Each of the two worm drives of a water monitor needs its free end closed, so 40 of these are made a year. The part lies on a machined face with four M3 threads, 8 mm deep, at the corners of a 33 mm square. A bearing, 32 mm outside, ends level with that face; its inner ring, up to 20.4 mm across, turns with the worm. At peak torque, 60 N m on a wheel of 32 mm pitch radius, the worm thrusts outward with 1.9 kN, which the bearing's outer ring must pass to this part. An 8 mm shaft sticks out 22 mm from the face, and at least 12 mm of it must stay free outside for a hand knob. Grease must stay in, and hose water out; the joint on the machined face gets a sealant that doesn't set.

The thrust asks for a stiff plate, and the shaft allows up to 10 mm. I laser-cut a 42 mm square from 7.94 mm 6061-T6, drill the four 3.4 mm screw holes, which are too small for the laser in plate this thick, and mill just two seats in it.

On the inside, a recess 22 mm wide and 1 mm deep clears the turning inner ring, so the cap presses on the outer ring only. On the outside, a seat 16 mm wide and 4 mm deep takes a standard lip seal for the 8 mm shaft. Between the two stays a floor of 2.9 mm with a 9 mm hole, which backs the seal.

The four screws share 1.9 kN, about 470 N each, which M3 carries easily. With 14 mm screws, 6 mm of thread is engaged. About 14 mm of shaft stays free for the knob.

CAD program (build123d, mm):

```python
"""Worm cap."""

from build123d import *

UP = (0, 0, 1)
DOWN = (0, 0, -1)
LEFT = (1, 0, 0)
BACK = (0, 1, 0)
SIDES = (1, -1)
T8 = 7.94
CLEAR = {3: 3.4, 4: 4.5, 5: 5.5, 6: 6.6, 8: 9, 10: 11, 12: 13.5, 16: 17.5}
WORM_BOX = 42
WORM_HOLES = 33


def frame(origin, z=UP, x=None):
    """A place whose z axis points along z."""
    return Location(Plane(origin, x or (BACK if abs(z[0]) > 0.9 else LEFT), z))


def on_top(points, z, way=UP):
    return [frame((x, y, z), way) for x, y in points]


def half_section(*corners):
    """Half a turned piece, from corners (radius, z) or (radius, z, chamfer)."""
    points = []
    for k, (r, z, *size) in enumerate(corners):
        here = Vector(r, z)
        beside = [Vector(*corners[(k + step) % len(corners)][:2]) for step in (-1, 1)]
        points += [here + (other - here).normalized() * size[0] for other in beside] if size else [here]
    with BuildSketch(Plane.XZ) as sketch:
        Polygon(*[(p.X, p.Y) for p in points], align=None)
    return sketch.sketch


def outline(plane, *corners):
    """A flat shape, from corners (u, v) or (u, v, radius), counterclockwise."""
    with BuildSketch(plane) as sketch:
        Polygon(*[c[:2] for c in corners], align=None)
        for u, v, *radius in corners:
            if radius:
                fillet(sketch.vertices().sort_by_distance((u, v, 0))[0], radius[0])
    return sketch.sketch


def panel(plane, u0, u1, v0, v1, radius):
    return outline(plane, (u0, v0, radius), (u1, v0, radius), (u1, v1, radius), (u0, v1, radius))


def cut_holes(places, *profile):
    """Cuts a hole of this half section, which runs down from z = 0, at each place."""
    with BuildPart() as tool:
        revolve(half_section((0, 0), *profile), Axis.Z)
    with Locations(*places):
        add(tool.part, mode=Mode.SUBTRACT)


def bore(places, d, depth):
    cut_holes(places, (d / 2, 0), (d / 2, -depth), (0, -depth))


def clearance(places, size, depth):
    bore(places, CLEAR[size], depth)


WORM_SCREWS = [(a * WORM_HOLES / 2, b * WORM_HOLES / 2) for a in SIDES for b in SIDES]


def worm_plate(thickness):
    with BuildPart() as plate:
        extrude(panel(Plane.XY, -WORM_BOX / 2, WORM_BOX / 2, -WORM_BOX / 2, WORM_BOX / 2, 4), thickness)
        clearance(on_top(WORM_SCREWS, thickness), 3, thickness)
    return plate.part


WORM_SEAL = (8, 16, 4)

with BuildPart() as cap:
    add(worm_plate(T8))
    Hole(4.5)
    bore([frame((0, 0, 0), DOWN)], 22, 1)
    bore([frame((0, 0, T8))], *WORM_SEAL[1:])

result = cap.part
```
